Design the floor of a hand grip that sits on top of a turning shaft and itself stands still. Positions are from the shaft's axis, with y toward a fixed 5 mm rod at y = 35.

The grip's shell is a cup, open below, with a racetrack opening 32 × 62: round ends centred at y = 0 and y = 30. Two lugs inside, at x = ±13, y = 20, have 2.3 pilot holes and end 9 above the cup's rim. A slip ring carries the grip. Its still part is 24 across; its turning part, 15 across, reaches 1.5 below that. The user lifts the shaft by the grip with up to 25 N, and this force must pass into the slip ring. A plastic guide for the rod has a press seat of 8.58, and a cable socket of 5 sits at y = 21. Dry, handled daily; 2,100 a year.

The floor has to locate four things from one axis, so it is a flat plate with all its seats cut from above, milled from ABS sheet. At 8 thick it fills the cup up to the lugs and sits 1 inside the rim, out of sight. Its outline is 31.9 × 61.9, which leaves 0.05 all round.

The slip ring's still part drops into a 24.06 seat and is glued there. A ledge, 2 thick and open to 20, lies under it. When the grip is lifted, the ledge pushes the ring up, so the glue isn't pulled. The 20 hole also clears the 15 mm turning part.

The rod guide's hole is reamed to 8.5 in a jig, which gives a press of 0.08 over the upper 7 mm. The cable socket has a 5.1 hole. Two 3.2 holes let tapping screws come up from below into the lugs, so the cup lifts off for service while the wiring stays on the base.

The model, in build123d:

```python
"""Grip base."""

from build123d import *

DOWN = (0, 0, -1)
SIDES = (-1, 1)
GRIP_R = 18
GRIP_SPAN = 30
GRIP_WALL = 2
GRIP_BASE_T = 8
RING_D = 24
LEAD_Y = 21
RING_LEDGE = 2
GRIP_SCREW_AT = (13, 20)
ROD_Y = 35
ROD_GUIDE_D = 8.5


def discs(places, d, plane=Plane.XY):
    with BuildSketch(plane) as sketch:
        with Locations(*places):
            Circle(d / 2)
    return sketch.sketch


def level(z):
    return Plane.XY.offset(z)


def plain(at, along, d, depth, sink=0):
    return {"at": at, "along": along, "d": d, "depth": depth, "sink": sink}


def drill(holes):
    """Cuts plain, countersunk and tapped holes into the piece being built; blind threads end in the drill's point."""
    cutters = []
    for h in holes:
        mouth, r = Plane(h["at"], z_dir=h["along"]), h["d"] / 2
        wide = h.get("tap", h["d"]) / 2
        side = ([(h["sink"] / 2, 0), (wide, h["sink"] / 2 - wide)] if h["sink"] else [(wide, 0)]) + ([(wide, h["length"])] if "tap" in h else [])
        end = [(0, h["depth"])] if h.get("through") else [(r, h["length"]), (r, h["depth"]), (0, h["depth"] + 0.6 * r)] if "tap" in h else [(r, h["depth"]), (0, h["depth"])]
        cutters.append(Solid.revolve(Face(Wire.make_polygon([mouth.from_local_coords((x, 0, z)) for x, z in [(0, 0), *side, *end]])), 360, Axis(h["at"], h["along"])))
    add(cutters, mode=Mode.SUBTRACT)


GRIP_SCREWS = [(s * GRIP_SCREW_AT[0], GRIP_SCREW_AT[1]) for s in SIDES]
RING_SEAT_D, RING_LEDGE_D = RING_D + 0.06, RING_D - 4
GRIP_BASE_HOLES = [plain((0, ROD_Y, GRIP_BASE_T), DOWN, ROD_GUIDE_D, GRIP_BASE_T) | {"ream": True}, plain((0, LEAD_Y, GRIP_BASE_T), DOWN, 5.1, GRIP_BASE_T),
                   *[plain((*at, GRIP_BASE_T), DOWN, 3.2, GRIP_BASE_T) for at in GRIP_SCREWS]]

with BuildPart() as base:
    with BuildSketch():
        with Locations((0, GRIP_SPAN / 2)):
            SlotCenterToCenter(GRIP_SPAN, 2 * (GRIP_R - GRIP_WALL) - 0.1, rotation=90)
        Circle(RING_LEDGE_D / 2, mode=Mode.SUBTRACT)
    extrude(amount=GRIP_BASE_T)
    extrude(discs([(0, 0)], RING_SEAT_D, level(RING_LEDGE)), GRIP_BASE_T, mode=Mode.SUBTRACT)
    drill(GRIP_BASE_HOLES)

result = base.part
```
